Driven by a servo motor through gears, this worm turns a CNC rotary table and must hold it from rest if power fails. Positions are from the wheel's axis, positive towards the gear.
- Wheel: bronze, 60 teeth of normal module 4, 20° pressure angle, right-handed, 144 mm centre distance, ratio 60:1.
- Needle bearing: 30 mm bore, -97 to -77 mm; its needles run directly on the worm.
- Taper bearing pair: 30 mm bore, 84.75 to 122.25 mm, preloaded by an M30 x 1.5 nut, 12 mm wide.
- Lip seal: 28 mm, at 138 to 145 mm.
- Gear: 22 mm bore, 150 to 174 mm, 6 mm key, M20 x 1 nut 10 mm wide. The gear case ends at 200 mm.
- Assembly: needle end first, through a 56 mm bore.
- Loads: 21.6 N m from the gear; 11.6 kN thrust in shocks.
- Oil bath.
- The shop can grind threads.
- 60 a year.

Sixty teeth of module 4 make the wheel's pitch diameter 240.9 mm, so a 144 mm centre distance leaves 288 - 240.9 = 47.1 mm for the worm. With one start the lead angle is asin(4/47.1) = 4.9°. The table cannot drive it back from rest if tooth friction exceeds tan 4.9° x cos 20° = 0.08.

The worm is turned and threaded from 31CrMoV9, then nitrided, which gives a hard skin with little distortion. Flanks and seats are ground afterwards. That skin also lets the needles and the seal lip run on the shaft itself.

The thread is 55.1 mm across and passes the 56 mm bore. The necks beside it are 36 mm, just under the 37.1 mm thread root, so the grinding wheel can run out. One neck also forms the shoulder for the taper bearings. From there the shaft steps down to 30, 28 and 22 mm, and taper bearings, nuts and gear go on from the gear end.

The part in CadQuery (millimetres):

```python
"""Worm."""

from math import asin, cos, degrees, dist, pi, radians, tan
import cadquery as cq

CLOSE_SLIP = 0.01
MODULE = 4
WORM_D = 47.1
PRESSURE_ANGLE = 20
LEAD_ANGLE = degrees(asin(MODULE / WORM_D))
LEAD = pi * MODULE / cos(radians(LEAD_ANGLE))
BACKLASH = 0.04
WORM_ENDS, THREAD_L, NECK_D = (-99, 186), 70, 36
WORM_ROOT_D = WORM_D - 2.5 * MODULE
WORM_ROOT_W = LEAD / 2 + BACKLASH - 2.5 * MODULE * tan(radians(PRESSURE_ANGLE))
WORM_BEARING = (30, 62, 17.25)
CUP_X = (102, 105)
NEEDLE_BEARING = (30, 37, 20)
CONE_X = (CUP_X[0] - WORM_BEARING[2], CUP_X[1] + WORM_BEARING[2])
PRELOAD_NUT, GEAR_NUT = (30, 1.5, 45, 12), (20, 1, 32, 10)  # thread, pitch, outside, width
WINDOW_L = 150
WORM_SEAL = (28, 40, 7)
GEAR_X = 174
GEAR_L = 24
GEAR_BORE = 22
JOURNAL_D, GEAR_SEAT_D, NEEDLE_TRACK_D = WORM_BEARING[0] + 0.01, GEAR_BORE - CLOSE_SLIP, NEEDLE_BEARING[0] - CLOSE_SLIP
RELIEFS = [(27.6, CONE_X[1] - 2, CONE_X[1] + 1), (18.4, GEAR_X - 0.5, GEAR_X + 2.5)]
TRACK_X = CONE_X[1] + PRELOAD_NUT[3] + 1.75  # where the worm's seal track begins
KEY = (6, 6, 20)
KEY_SEAT = 3.5


def relief(before, after, root, z0, z1):
    """A groove between two diameters, going up."""
    return [(before / 2, z0), (root / 2, z0), (root / 2, z1), (after / 2, z1)]


def broken(*corners):
    """A turned outline of (r, z); a third number chamfers that corner."""
    points = []
    for k, (r, z, *size) in enumerate(corners):
        if not size:
            points.append((r, z))
            continue
        for near in (corners[k - 1], corners[(k + 1) % len(corners)]):
            share = size[0] / dist((r, z), near[:2])
            points.append((r + share * (near[0] - r), z + share * (near[1] - z)))
    return points


WORM = broken(
    (NEEDLE_TRACK_D / 2 - 1, WORM_ENDS[0]), (NEEDLE_TRACK_D / 2, WORM_ENDS[0] + 3), (NEEDLE_TRACK_D / 2, 3 - WINDOW_L / 2),
    (NECK_D / 2, 8 - WINDOW_L / 2), (NECK_D / 2, -THREAD_L / 2), (WORM_D / 2 + MODULE, -THREAD_L / 2, 4), (WORM_D / 2 + MODULE, THREAD_L / 2, 4),
    (NECK_D / 2, THREAD_L / 2), (NECK_D / 2, CONE_X[0]), (JOURNAL_D / 2, CONE_X[0]), *relief(JOURNAL_D, PRELOAD_NUT[0], *RELIEFS[0]),
    (PRELOAD_NUT[0] / 2, TRACK_X - 1), (WORM_SEAL[0] / 2, TRACK_X), (WORM_SEAL[0] / 2, GEAR_X - GEAR_L - 2),
    (WORM_SEAL[0] / 2 - 0.5, GEAR_X - GEAR_L), (GEAR_SEAT_D / 2, GEAR_X - GEAR_L), *relief(GEAR_SEAT_D, GEAR_NUT[0], *RELIEFS[1]),
    (GEAR_NUT[0] / 2, WORM_ENDS[1], 1), (0, WORM_ENDS[1]), (0, WORM_ENDS[0]))


def turned(outline):
    return cq.Workplane("XZ").polyline(outline).close().revolve(360, (0, 0, 0), (0, 1, 0))


depth = 2.25 * MODULE + 0.5
root, half, flare = WORM_ROOT_D / 2, WORM_ROOT_W / 2, depth * tan(radians(PRESSURE_ANGLE))
groove = (  # one turn, right-handed
    cq.Workplane("XZ")
    .polyline([(root, -half), (root + depth, -half - flare), (root + depth, half + flare), (root, half)])
    .close()
    .sweep(cq.Wire.makeHelix(LEAD, LEAD, WORM_D / 2), isFrenet=True)
    .rotate((0, 0, 0), (0, 0, 1), -90)
)

worm = turned(WORM)
for turn in range(-4, 4):
    worm = worm.cut(groove.translate((0, 0, (turn - 0.25) * LEAD)))

keyway = (
    cq.Workplane("XZ", origin=(0, GEAR_BORE / 2 - KEY_SEAT, GEAR_X - GEAR_L / 2))
    .slot2D(KEY[2], KEY[0], 90)
    .extrude(-KEY[1])
)
worm = worm.cut(keyway)

result = worm
```
